This gear drives a hobby servo's output wheel. It turns on a fixed 1.5 mm steel pin and rests at z = 0 on another gear's end, 3.5 mm across.

- Output wheel: 30 teeth, module 0.55, 25 degrees, addendum 0.9, shift -0.3, 11.0 mm away, z -0.8 to 4.7. Its shaft continues upward, 6.7 mm thick.
- Driving pinion: 10 teeth, module 0.45, 25 degrees, addendum 0.9, shift +0.3, 9.45 mm away on the opposite side, z 4.7 to 8.2.
- Tooth force at the output wheel: 71.5 N at stall, either way.
- The cover steadies the pin with a boss 3.6 mm across that comes down to z 7.15; the ceiling is at z 9.2.
- It is the last gear to go in, from above.
- Greased; about 190 rpm; 300,000 a year.

With 71.5 N on a 4.7 mm face, the 10-tooth pinion's roots see about 69 MPa. That is past acetal's yield, so the gear is moulded in glass-filled nylon, good for about 105.

The 32-tooth wheel has to lie above the output wheel, so the pinion hangs beneath it. The wheel is 14.94 mm across and passes the output shaft with 0.2 mm to spare.

The cover's boss comes lower than the wheel's top, so the hub has a well 4.2 mm wide and 1.3 mm deep for it. This holds the pin close to the loaded teeth and leaves 0.25 mm of end play. A ring between hub and rim is cored to the same depth, which evens out the wall thickness.

The bore, 1.55 mm, is used as moulded. The pinion's lower tips are chamfered, because they must find the output wheel's gaps as the gear is dropped in. Three gates lie in dimples on the hub.

CAD program (CadQuery, mm):

```python
"""Gear 3. Heights are those in the servo: the brief's z = 0 lies at 25.8 here."""

import math
import cadquery as cq

LEAD_IN, BLEND = 0.3, 0.4  # chamfer of seats, radius of inside corners
# shift: + on the pinion, - on the wheel
STAGE_3 = dict(module=0.45, pinion=10, wheel=32, shift=0.3, pressure_angle=25, addendum=0.9)  # the two loaded stages have stub teeth with broad roots
STAGE_4 = dict(module=0.55, pinion=10, wheel=30, shift=0.3, pressure_angle=25, addendum=0.9)
BACKLASH, TIP_CLEARANCE = 0.05, 0.25  # of a pair: in mm, in modules


def pinion_tip(stage):
    return stage["module"] * (stage["pinion"] / 2 + stage["addendum"] + stage["shift"])


PINION_1_TOP = 25.8
WHEEL_3_Z = (31, 34)
WELL_3_D, HUB_3_D, RIM_3_D, WEB_3_TOP = 4.2, 7.6, 10.4, 32.7
GEAR_BORE = 1.55  # a running fit on the pins as moulded, on ground core pins
GEAR_GATES = 3
GEAR_GATE_D = 0.7
GATE_SINK = 0.2
GATE_3_R = 2.95


def ring(points):
    """A half section (radius, z), revolved about z."""
    return cq.Workplane("XZ").polyline(points).close().revolve(360, (0, 0, 0), (0, 1, 0))


def polar(r, a):
    return (r * math.cos(a), r * math.sin(a))


def teeth(z, stage, count, shift, first):
    """Involute spur teeth with full-round roots at height z; the first tooth points at the angle first."""
    module, alpha, step = stage["module"], math.radians(stage["pressure_angle"]), 2 * math.pi / count
    pitch_r = module * count / 2
    base_r = pitch_r * math.cos(alpha)
    tip_r = pitch_r + module * (stage["addendum"] + shift)
    root_r = pitch_r - module * (stage["addendum"] + TIP_CLEARANCE - shift)

    def roll(r):
        return math.acos(min(base_r / r, 1))

    def half_angle(r):
        return (math.pi / 2 + 2 * shift * math.tan(alpha) - BACKLASH / module / 2) / count + math.tan(alpha) - alpha - math.tan(roll(r)) + roll(r)

    def round_root(r):
        """The radius down to which an arc reaches that is tangent to both flanks of a gap at r."""
        gap = step / 2 - half_angle(r)
        return r * (math.cos(roll(r)) - math.sin(gap)) / math.cos(roll(r) + gap)

    foot_r = min((root_r + module * k / 200 for k in range(200)), key=lambda r: abs(round_root(r) - root_r))
    start_r = base_r if base_r > foot_r + module / 20 else foot_r
    radii = [start_r + (tip_r - start_r) * (k / 4) ** 1.5 for k in range(5)]
    foot, land = half_angle(start_r), half_angle(tip_r)
    outline = cq.Workplane("XY", origin=(0, 0, z)).moveTo(*polar(foot_r, math.radians(first) - foot))
    for k in range(count):
        a = math.radians(first) + k * step
        if start_r > foot_r:
            outline = outline.lineTo(*polar(start_r, a - foot))
        outline = (
            outline.spline([polar(r, a - half_angle(r)) for r in radii])
            .threePointArc(polar(tip_r, a), polar(tip_r, a + land))
            .spline([polar(r, a + half_angle(r)) for r in reversed(radii)])
        )
        if start_r > foot_r:
            outline = outline.lineTo(*polar(foot_r, a + foot))
        outline = outline.threePointArc(polar(root_r, a + step / 2), polar(foot_r, a + step - foot))
    return outline.close()


def cut_pinion(stage, z0, z1, toward):
    """The stage's pinion, with a tooth pointing at its wheel."""
    return teeth(z0, stage, stage["pinion"], stage["shift"], toward).extrude(z1 - z0)


def cut_wheel(stage, z0, z1, toward):
    """The stage's wheel, with a gap facing its pinion."""
    return teeth(z0, stage, stage["wheel"], -stage["shift"], toward + 180 / stage["wheel"]).extrude(z1 - z0)


def tip_chamfer(stage, z, way, size=LEAD_IN):
    """The ring to cut from the pinion's tooth tips at its free end z, which faces up (1) or down (-1), to slide into mesh."""
    tip, edge = pinion_tip(stage) + 0.05, size + 0.05
    return ring([(tip - edge, z), (tip, z), (tip, z - way * edge)])


hub, rim, top = HUB_3_D / 2, RIM_3_D / 2, WHEEL_3_Z[1]

# the wheel is cored to a web between hub and rim, and the hub to a well for the cover's socket
core = (
    ring([(hub, top), (hub + 0.1, WEB_3_TOP), (rim - 0.1, WEB_3_TOP), (rim, top)])
    .faces("<Z").edges().fillet(BLEND)
)
well = (
    ring([(0, WEB_3_TOP), (WELL_3_D / 2, WEB_3_TOP), (WELL_3_D / 2 + 0.05, top), (0, top)])
    .faces("<Z").edges().fillet(BLEND / 2)
)

# the bore, with a lead-in at its mouth
bore_r, lead_in = GEAR_BORE / 2, 0.15
bore = ring([
    (0, PINION_1_TOP),
    (bore_r + lead_in, PINION_1_TOP),
    (bore_r, PINION_1_TOP + lead_in),
    (bore_r, top),
    (0, top),
])

# dimples evenly round the axis, each with what is left of its gate
gates = cq.Workplane("XY", origin=(0, 0, top - GATE_SINK)).polarArray(GATE_3_R, 0, 360, GEAR_GATES)
dimple = cq.Solid.makeCone((GEAR_GATE_D + 0.6) / 2, (GEAR_GATE_D + 0.8) / 2, GATE_SINK)
dimples = gates.eachpoint(lambda loc: dimple.moved(loc), True)
stubs = gates.circle(GEAR_GATE_D / 2).extrude(GATE_SINK / 2)

result = (
    cut_wheel(STAGE_3, *WHEEL_3_Z, -90)
    .union(cut_pinion(STAGE_4, PINION_1_TOP, WHEEL_3_Z[0], 90))
    .cut(tip_chamfer(STAGE_4, PINION_1_TOP, -1))
    .cut(core)
    .cut(well)
    .cut(bore)
    .cut(dimples)
    .union(stubs)
)
```
